- This piece joins the two tubes of a drone's telescopic leg and holds the length that the crew sets.
- Datum: the lower end face of the upper tube, which is 30 mm outside.
- The lower tube, 25 mm outside, slides out through the piece on the same axis.
- A guide ring on the lower tube, 27.3 mm across, runs inside the upper tube. It must be caught at the datum when the leg is drawn right out.
- Set: the length must hold 300 N along the leg, from a landing at three times the weight. Free: the tube must slide by hand. A hexagon key may be used.
- Mud and dew.
- Ten a year.

One end must never move and the other must let go, so the collar is two halves in one block of 6061 aluminium, milled from both sides.

The upper half has a 30.2 mm bore, 13 mm deep, for an epoxy bond to the upper tube. The lower half is bored 25.1 mm for the sliding tube. The shoulder between them catches the guide ring.

A 3 mm slit opens the lower half. A 1 mm cross cut, halfway round, frees the jaws from the bonded half; without it, the bonded ring would hold them open.

One M4 screw through the lug, 23 mm from the axis, closes the jaws. At 2 N m it pulls 2 / (0.2 x 0.004) = 2.5 kN. With friction of 0.2 on both sides the grip is about 1 kN against 300 N.

The body is 37 mm across, which leaves 6 mm of wall round the sliding tube.

The part in FreeCAD (millimetres):

```python
"""Leg collar. The origin lies on the axis at the datum, and z points down the leg: the bonded upper half is at -z, the jaws at +z."""

import FreeCAD as App
import Part
from FreeCAD import Vector

CLEAR = {2: 2.4, 2.5: 2.9, 3: 3.4, 4: 4.5, 5: 5.5, 6: 6.6}
BOND = 0.2  # epoxy gap on a diameter
LEAD_IN = 0.5
LEG_D = 30
SHIN_D = 25
LEG_END = 558
COLLAR_D, COLLAR_H, COLLAR_LUG, COLLAR_REACH, COLLAR_SLIT = 37, 26, 16, 27.5, 3
COLLAR_CUT, COLLAR_BLEND = (1, 2), 4.5  # the cross cut that frees the clamping half
COLLAR_SCREW = (23, LEG_END + 7.5)
Y = Vector(0, 1, 0)
Z = Vector(0, 0, 1)


def block(xs, ys, zs):
    return Part.makeBox(xs[1] - xs[0], ys[1] - ys[0], zs[1] - zs[0], Vector(xs[0], ys[0], zs[0]))


def hole(shape, at, way, d, depth, lead_in=0):
    """Cut a hole whose mouth is at a point and faces along way, with a 90 degree mouth."""
    shape = shape.cut(Part.makeCylinder(d / 2, depth, at, -way))
    if lead_in:
        shape = shape.cut(Part.makeCone(d / 2 + lead_in, d / 2, lead_in, at, -way))
    return shape


half, (low, high) = COLLAR_H / 2, COLLAR_CUT
screw = Vector(COLLAR_SCREW[0], COLLAR_LUG / 2, COLLAR_SCREW[1] - LEG_END)

collar = Part.makeCylinder(COLLAR_D / 2, COLLAR_H, Vector(0, 0, -half))
lug = block((0, COLLAR_REACH), (-COLLAR_LUG / 2, COLLAR_LUG / 2), (high, half))
collar = collar.fuse(lug)
collar = collar.cut(block((0, COLLAR_D), (-COLLAR_D, COLLAR_D), (low, high))).removeSplitter()

# the upright edges where the lug meets the round
roots = [
    e for e in collar.Edges
    if abs(e.CenterOfMass.z - (high + half) / 2) < 0.01
    and abs(abs(e.CenterOfMass.y) - COLLAR_LUG / 2) < 0.01
    and 0 < e.CenterOfMass.x < COLLAR_REACH - 1
]
collar = collar.makeFillet(COLLAR_BLEND, roots)

collar = hole(collar, Vector(0, 0, -half), -Z, LEG_D + BOND, half, LEAD_IN)
collar = hole(collar, Vector(0, 0, high), Z, SHIN_D + 0.5, high)
collar = hole(collar, Vector(0, 0, half), Z, SHIN_D + 0.1, COLLAR_H, LEAD_IN)
collar = collar.cut(block((0, COLLAR_D), (-COLLAR_SLIT / 2, COLLAR_SLIT / 2), (low, half)))
collar = hole(collar, screw, Y, CLEAR[4], COLLAR_LUG / 2)
collar = hole(collar, screw, Y, 4, COLLAR_LUG)

result = collar.removeSplitter()
Part.show(result)
```
